The whistle of our kettle needs its outer half: a cap that closes the spout, holds an inner disc and carries the second whistle hole. Take the plane of the spout's rim as zero, with heights outward along the spout's axis.

The disc is 32.9 mm across and 0.5 mm thick. Its flat edge lies on the rim, from 0 to 0.5 mm, and must be held for good. Its 5 mm hole is on the axis, with its outer face at -1 mm. The two plates should stand 5 to 10 mm apart, with the holes in line. The spout is 28 mm outside, and the cap must not touch it.

A lever, 12 mm wide, will be welded to the cap from one side. Its end is hollowed to a 15.25 mm radius about the axis and lies 1.8 to 3.3 mm above zero. Steam reaches 100 °C and 2 kPa. Yearly need: 100,000.

The cap is a round pressing in 0.8 mm 304, blanked, drawn and pierced, so hole and rim share one axis. Its top stands 8.5 mm above the spout's rim. That puts the inner face at 7.7 mm and the two plates 8.7 mm apart. The hole is 5 mm, like the disc's, in a small raised eye.

The dome's wall is 30.5 mm across, so the lever's hollow end fits against it for the weld. Below it, a flange spreads to 35 mm. Its edge is rolled under the disc and ends in a 1 mm lip, which holds the disc without a weld or a loose part. The lip's inner edge is 30.9 mm across and clears the spout by about 1.4 mm all round. A boss of 19 mm with a groove round it shapes the face.

CAD program (FreeCAD, mm):

```python
"""Cap."""

from math import atan2, copysign, tan
import FreeCAD as App
import Part
from FreeCAD import Vector

CAP_D, CAP_H, CAP_DOME_D, BOSS_D, GROOVE_D, EYE_D, WHISTLE_D = 35, 8.5, 30.5, 19, 21.4, 8, 5
CAP_T = 0.8
CAP_LIP = 1
DISC_T = 0.5


def rounded(corners):
    """A line through corners (x, z, radius), as (point, left normal): its start, each arc's start, middle and end, its end."""
    points = [Vector(x, 0, z) for x, z, _ in corners]
    ways = [(b - a).normalize() for a, b in zip(points, points[1:])]
    normals = [Vector(-w.z, 0, w.x) for w in ways]
    line = [(points[0], normals[0])]
    for i in range(1, len(points) - 1):
        u, v = ways[i - 1], ways[i]
        turn = atan2(v.cross(u).y, u.dot(v))
        radius = copysign(corners[i][2], turn)
        reach = radius * tan(turn / 2)
        start, end = points[i] - u * reach, points[i] + v * reach
        normal = (normals[i - 1] + normals[i]).normalize()
        middle = start + normals[i - 1] * radius - normal * radius
        line += [(start, normals[i - 1]), (middle, normal), (end, normals[i])]
    return line + [(points[-1], normals[-1])]


def band(line, t):
    """The section of sheet, t thick, about its middle line."""
    left = [p + n * (t / 2) for p, n in line]
    right = [p - n * (t / 2) for p, n in reversed(line)]
    edges = []
    last = right[-1]
    for side in (left, right):
        edges.append(Part.LineSegment(last, side[0]).toShape())
        last = side[0]
        for i in range(1, len(side) - 1, 3):
            start, middle, end = side[i:i + 3]
            edges.append(Part.LineSegment(last, start).toShape())
            edges.append(Part.Arc(start, middle, end).toShape())
            last = end
        edges.append(Part.LineSegment(last, side[-1]).toShape())
        last = side[-1]
    return Part.Face(Part.Wire(edges))


def hemmed(line, radius, lip):
    """The line with its end rolled under by a half turn, and a lip after it."""
    start, normal = line[-1]
    way = Vector(normal.z, 0, -normal.x)
    middle = start - normal * radius + way * radius
    end = start - normal * (2 * radius)
    return line + [(middle, way), (end, normal * -1), (end - way * lip, normal * -1)]


def cap_line():
    half, roll = CAP_T / 2, (CAP_T + DISC_T) / 2
    dome, boss, groove = CAP_DOME_D / 2 - half, BOSS_D / 2 - half, GROOVE_D / 2 + half
    top, rim = CAP_H - half, DISC_T + half
    face = rounded([(WHISTLE_D / 2, top, 0), (EYE_D / 2, top, 1), (EYE_D / 2 + 1, top - 0.7, 1),  # eye
                    (boss - 0.2, top - 1.2, 1), (boss, top - 4.2, 0.8), (groove, top - 4.2, 0.8), (groove + 0.2, top - 2.3, 0.8),  # boss and groove
                    (dome, top - 2.7, 2.6), (dome, rim, 0.8), (CAP_D / 2 - half - roll, rim, 0)])
    return hemmed(face, roll, CAP_LIP)


line = cap_line()
t = CAP_T

result = band(line, t).revolve(Vector(0, 0, 0), Vector(0, 0, 1), 360)
Part.show(result)
```
